Each rotor of a small quadcopter has a geared drive, and this piece holds its motor and its shaft bearings in line. The datum is the rotor axis, at the height of three 4.2 mm posts that it stands on: two 12.6 mm inboard and 13.2 mm to each side, one 30.6 mm inboard. The motor hangs shaft up, 17.8 mm inboard, with its face at +15.5 mm. Its can is 20.4 mm across and 15.4 mm over flats that face along the arm, with a 6.15 mm boss and two M2 holes 12.3 mm apart across the arm. Two 3 x 8 x 4 mm ball bearings have their lower faces at -8.9 and +13.1 mm. A gear wheel of 15.7 mm radius turns above +18.1 mm. The rotor pulls up with 3.4 N, the motor sheds about 5 W into moving air, and 200,000 are needed a year.

Gear centres of 17.8 mm must hold while the motor is hot, so motor cup and bearing tube are one moulding, in 30% glass-filled nylon. It stays stiff at temperatures that would soften ABS.

The cup's wall is about 1.2 mm and its roof 1.6 mm. Three windows, 8 to 9 mm wide, run from flange to roof and let air reach the can. A web ties cup and tube together against the gear's push.

A moulded bore can't hold a bearing fit, so each seat is 8.12 mm with eight crush ribs that are 0.09 mm tight on the ring. Shoulders inside the tube take the thrust.

The rotor pulls outboard of all the screws: 3.4 x 30.6 / 18 = 5.8 N on the outboard pair, which is little for 2 mm screws. Skirts under the flange centre it on the posts. The parting runs through the flange, so the tool needs no slides.

The part in build123d (millimetres):

```python
"""Carrier. Motor cage and bearing tube in one moulding; the origin is on the rotor axis, under the flange."""

import math
from build123d import *

RIB_DRAFT = 0.7
CLEAR_D = 2.2
BOSS_D = 4.2
CUP_D, CUP_DEPTH, CUP_PLAY = 6.4, 1.2, 0.2  # a cup under a screwed piece locates it on its boss
MODULE = 0.4
WHEEL_TEETH = 77
PINION_TEETH = 12
CENTRES = MODULE * (WHEEL_TEETH + PINION_TEETH) / 2
BEARING_D = 8
BEARING_WIDTH = 4
BEARING_Z = (111.5, 133.5)
LEAD_IN = 0.3
MOTOR_Z = 135.9
MOTOR_D = 20.4
MOTOR_FLATS = 15.4
MOTOR_BOSS = 6.15
MOTOR_HOLES = 12.3
CARRIER_Z, CARRIER_WALL, TUBE_D, CUP_WINDOW = 120.4, 1.6, 11, 8
CARRIER_SCREWS = [(-12.6, 13.2), (-12.6, -13.2), (-30.6, 0)]  # from the rotor axis


def slope(degrees):
    return math.tan(math.radians(degrees))


def pin(d, tip, root, draft=RIB_DRAFT, mode=Mode.ADD):
    """A drafted boss or cored hole along z at the current locations: d across at the height tip, wider toward root."""
    radii = (d / 2, d / 2 + abs(root - tip) * slope(draft))
    with Locations((0, 0, (tip + root) / 2)):
        if draft:
            Cone(*(radii if root > tip else radii[::-1]), abs(root - tip), mode=mode)
        else:
            Cylinder(d / 2, abs(root - tip), mode=mode)


def slab(x0, x1, y0, y1, tip, root, draft=RIB_DRAFT, corner=0.0):
    """A drafted rib, wall or pocket: the rectangle holds at the height tip, and grows toward root."""
    with BuildPart() as block:
        for z, grow in ((tip, 0), (root, abs(root - tip) * slope(draft))):
            with BuildSketch(Plane.XY.offset(z)), Locations(((x0 + x1) / 2, (y0 + y1) / 2)):
                sizes = abs(x1 - x0) + 2 * grow, abs(y1 - y0) + 2 * grow
                RectangleRounded(*sizes, corner + grow) if corner else Rectangle(*sizes)
        loft(ruled=True)
    return block.part


def cup():
    """A skirt under z = 0 that centres its piece on the top of a boss."""
    with BuildPart() as skirt:
        pin(CUP_D, -CUP_DEPTH, 0.3)
        pin(BOSS_D + CUP_PLAY, 0, -CUP_DEPTH, mode=Mode.SUBTRACT)
        pin(BOSS_D + CUP_PLAY, LEAD_IN - CUP_DEPTH, -CUP_DEPTH, 40, Mode.SUBTRACT)
    return skirt.part


def can_outline(grow=0.0):
    with BuildSketch() as outline:
        Circle(MOTOR_D / 2 + grow)
        Rectangle(MOTOR_FLATS + 2 * grow, 2 * MOTOR_D, mode=Mode.INTERSECT)
    return outline.sketch


def cup_windows():
    """Three notches open the carrier's cup to the air, from its roof down to the flange."""
    half, inner, outer = CUP_WINDOW / 2, MOTOR_HOLES / 2 + 2.6, MOTOR_D / 2 + 4
    plans = [(-half, half, inner, outer), (-half, half, -inner, -outer), (-outer, 1.5 - MOTOR_FLATS / 2, -half - 0.5, half + 0.5)]
    return [Pos(-CENTRES, 0) * slab(*plan, CARRIER_WALL, MOTOR_Z - CARRIER_Z + 3, corner=0.8) for plan in plans]


roof, (low, high) = MOTOR_Z - CARRIER_Z, (z - CARRIER_Z for z in BEARING_Z)
at_motor = Pos(-CENTRES, 0)
web = slab(-CENTRES + MOTOR_FLATS / 2 + 0.5, -4, -1.2, 1.2, roof + CARRIER_WALL, 1)
skirt, windows = cup(), cup_windows()
with BuildPart() as carrier:
    with BuildSketch() as flange:
        with Locations(CARRIER_SCREWS):
            Circle(CUP_D / 2 + 0.1)
        Circle(TUBE_D / 2 + 0.5)
        make_hull()
        add(at_motor * can_outline(1.9))
    extrude(amount=CARRIER_WALL)
    extrude(at_motor * Pos(0, 0, 1) * can_outline(1.5), roof + CARRIER_WALL - 1, taper=RIB_DRAFT)
    pin(TUBE_D - 0.3, high + BEARING_WIDTH, 1)
    pin(TUBE_D - 0.15, low, 1)
    add(web)
    with Locations(CARRIER_SCREWS):
        add(skirt)
    add(windows, mode=Mode.SUBTRACT)
    extrude(at_motor * Pos(0, 0, roof) * can_outline(0.1), -roof - 1, taper=-RIB_DRAFT, mode=Mode.SUBTRACT)
    for mouth, way in ((low, 1), (high + BEARING_WIDTH, -1)):  # seats for 693 bearings, which crush eight ribs that are 0.09 tight
        pin(BEARING_D + 0.12, mouth - way, mouth + way * BEARING_WIDTH, 0, Mode.SUBTRACT)
        with PolarLocations(BEARING_D / 2 + 0.555, 8, 22.5):
            pin(1.2, mouth + way * 0.8, mouth + way * (BEARING_WIDTH + 0.5), 0)
        pin(BEARING_D - 0.2, mouth + way * 1.6, mouth - way * 0.1, 13, Mode.SUBTRACT)
        pin(BEARING_D - 1.4, (low + high + BEARING_WIDTH) / 2, mouth, mode=Mode.SUBTRACT)
    with Locations(at_motor):
        pin(MOTOR_BOSS + 0.05, roof - 1, roof + 3, 0, Mode.SUBTRACT)
        with GridLocations(1, MOTOR_HOLES, 1, 2):
            pin(CLEAR_D, roof - 1, roof + 3, 0, Mode.SUBTRACT)
    with Locations(CARRIER_SCREWS):
        pin(CLEAR_D, -1, 3, 0, Mode.SUBTRACT)

result = carrier.part
```
